Please design the white of a toy robot's eye. It is fixed for good to the front of a small gear that a child spins with a finger, and a pupil will be printed on it.

The gear has a round recess, 34.2 across and 2 deep. Taking the recess's floor as zero, a 9.8 hub stands 4 high in the centre, and the end of the axle's post, under 7 across, reaches 6.3. Neither may touch the eye, because the post stands still while the gear turns.

It must look like a ball from the front and sides, with no mark where it was made. It must survive a fall from a table and have no sharp edge. Quantity: 100,000 a year.

A half-ball gives the look, and its hollow clears the hub and post with plenty to spare. At 34.0 outside it drops into the 34.2 recess with 0.1 all round for glue.

Below the half-ball I add a straight skirt, 1 high, so the full diameter stands in the recess and centres the eye. The whole is 18 high. The recess is 2 deep, so it covers the skirt, and the gate at the rim with it. No mark shows on the visible surface.

It is ABS, injection moulded, with an even 1.2 wall. The even wall avoids sink marks on a plain white surface. The shape has no undercut, so a cavity and a core that pull straight are enough. The pupil is printed afterwards.

The model, in CadQuery:

```python
"""Eye dome."""

import math
import cadquery as cq

WALL = 1.2
DOME_D = 34


def dome(radius):
    skirt = 1
    mid = radius * math.sqrt(0.5)
    return (
        cq.Workplane("XZ")
        .moveTo(0, 0)
        .lineTo(radius, 0)
        .lineTo(radius, skirt)
        .threePointArc((mid, skirt + mid), (0, skirt + radius))
        .close()
        .revolve(360, (0, 0), (0, 1))
    )


def make_eye_dome():
    """The pupil is a print, and is left off."""
    return dome(DOME_D / 2).cut(dome(DOME_D / 2 - WALL))


result = make_eye_dome()
```
